- Drives the turning axis of a robot from its servo motor.
- Wheel: 112 teeth, module 2.5, 20° pressure angle, 22 mm wide, 170 mm from the motor's axis.
- Motor shaft: 32.012 mm diameter, 58 mm long, with a key 10 × 8 × 45 mm that starts 4 mm from the shaft's end. The key stands 3 mm out of the shaft.
- The wheel's near face is 35 mm from the motor's mounting face, its far face 57 mm.
- The motor is fitted and removed with this part on it, through a 72 mm bore.
- Torque 26 N m, 62 N m at peak, both ways, at up to 3,080 rpm.
- Runs in oil.
- The motor's bearings must not take press force.
- 300 a year.

A centre distance of 170 mm with 112 teeth leaves 24 teeth here. The tip diameter is then 65 mm, which passes the 72 mm bore. At peak the teeth carry 62 / 0.030 = 2,070 N, or about 110 MPa at the root.

Constant reversing wears flanks, so I hob 16MnCr5, case-harden it and grind the bore. The part is 26 mm wide and overlaps the 22 mm wheel at both faces, so small axial errors cost no contact. About 7 mm of metal stays between the keyway's corners and the tooth roots.

The bore is 0.04 mm smaller than the shaft. Heated to 200 °C it grows by 0.066 mm and slides on without force. The key's straight part bears over 17 mm, at about 76 MPa if the shrink fit carried nothing.

The model, in CadQuery:

```python
"""A1 pinion. z = 0 is its face at the end of the motor's shaft, 58 mm from the motor's mounting face; z runs toward the motor."""

import math
import cadquery as cq

LEAD = 0.8  # lead-in chamfer of bores and shaft ends
PRESS = 0.012  # on a shaft's diameter
SHRINK = 0.04
BACKLASH = 0.15  # off each gear's teeth
KEY = (10, 8, 5)  # DIN 6885: width, height, depth
KEY_ROOM = 0.3
MODULE, TEETH, WIDTH = 2.5, 24, 22
MOTOR_SHAFT = 32
PINION_BORE = MOTOR_SHAFT + PRESS - SHRINK
PINION_L = WIDTH + 4


def polar(r, angle):
    return r * math.cos(math.radians(angle)), r * math.sin(math.radians(angle))


def flank(module, teeth, backlash):
    """(radius, angle from the tooth's middle) along a 20 degree involute, from root to tip."""
    pitch_r, pressure = module * teeth / 2, math.radians(20)
    base_r, root_r = pitch_r * math.cos(pressure), pitch_r - 1.25 * module

    def half(r):
        roll = math.acos(min(base_r / r, 1))
        return math.degrees((math.pi * module / 2 - backlash) / (2 * pitch_r) + math.tan(pressure) - pressure - math.tan(roll) + roll)

    start = max(base_r, root_r)
    radii = [root_r] * (root_r < base_r) + [start + (pitch_r + module - start) * k / 4 for k in range(5)]
    return [(r, half(r)) for r in radii]


side = flank(MODULE, TEETH, BACKLASH)
tooth = [(r, -a) for r, a in side] + side[::-1]
teeth = (
    cq.Workplane("XY")
    .polyline([polar(r, a + k * 360 / TEETH) for k in range(TEETH) for r, a in tooth])
    .close()
    .extrude(PINION_L)
)

# the turned blank: its end chamfers run out beyond the tips of the teeth
tip_r, bore_r, beyond = MODULE * (TEETH + 2) / 2, PINION_BORE / 2, 1
blank = (
    cq.Workplane("XZ")
    .polyline([
        (tip_r - LEAD, 0),
        (tip_r + beyond, LEAD + beyond),
        (tip_r + beyond, PINION_L - LEAD - beyond),
        (tip_r - LEAD, PINION_L),
        (bore_r + LEAD, PINION_L),
        (bore_r, PINION_L - LEAD),
        (bore_r, LEAD),
        (bore_r + LEAD, 0),
    ])
    .close()
    .revolve(360, (0, 0), (0, 1))
)

# keyway toward +x
w, h, deep = KEY
keyway = cq.Workplane("XY").box(
    MOTOR_SHAFT / 2 - deep + h + KEY_ROOM, w, PINION_L, centered=(False, True, False)
)

result = teeth.intersect(blank).cut(keyway)
```
